The robot's inner arm is a welded box of 6 mm steel, almost a metre long. When the forearm stands out sideways it twists the box with about 800 N m, and the thin walls want to lean out of square. Design the cross wall that prevents it, 200 a year.

It stands upright, 454 mm from the box's root. There the box is 114 mm wide inside. The floor slopes up by 4.8° towards the elbow, and 460 mm from the root the clear height is 136.4 mm. Long seams run in all four inner corners. The floor is the last of the four walls to go on.

A cable bundle 22 mm thick runs through the middle. Its plugs pass 40 mm openings elsewhere, and a fitter must be able to draw a new length through from a hatch.

To keep the box square, the rib only has to hold the walls at right angles, so a flat plate in the same 6 mm steel as the walls will do. It is laser-cut from S235.

It fills the width of 114 mm and is 136.3 mm high. The height is taken at the face nearer the elbow, where the sloping floor is highest, so the floor can still close. The rib is welded to the top and both sides while the box is open. A seam to the floor would be hard to reach later, so there is none.

The four corners are cut off by 8 mm, to let the long seams run past.

A round hole of 90 mm passes the bundle with its plugs, and leaves room to guide them by hand. It leaves 12 mm of plate at each side and 23 mm above and below, an unbroken frame round the hole.

CAD program (CadQuery, mm):

```python
"""Link rib, drawn lying flat: y is up in the arm, z points to the elbow. LINK_X (the box's root) and LINK_RIB_X count from the mast's middle."""

from math import radians, tan
import cadquery as cq

MAST_W = 250
FACE = MAST_W / 2
RAIL_35_TOP = 55
PAD_T = 14
CARRIAGE_T = 24
CARRIAGE_X = FACE + PAD_T + RAIL_35_TOP
CARRIAGE_FACE = CARRIAGE_X + CARRIAGE_T
ROOT_T = 18
ROOT_HOLE = 90
LINK_X = CARRIAGE_FACE + ROOT_T
LINK_W = 126
LINK_T = 6
LINK_ROOT = 187
LINK_TAPER = 4.8
LINK_RIB_X = 690
LINK_IN = LINK_W - 2 * LINK_T
LINK_RIB_H = round(LINK_ROOT - (LINK_RIB_X + LINK_T - LINK_X) * tan(radians(LINK_TAPER)) - 2 * LINK_T - 0.1, 1)

rib = (
    cq.Workplane("XY")
    .box(LINK_IN, LINK_RIB_H, LINK_T, centered=(True, True, False))
    .edges("|Z")
    .chamfer(8)  # clears the seams
    .faces(">Z")
    .workplane(origin=(0, 0, LINK_T))
    .hole(ROOT_HOLE)
)

result = rib
```
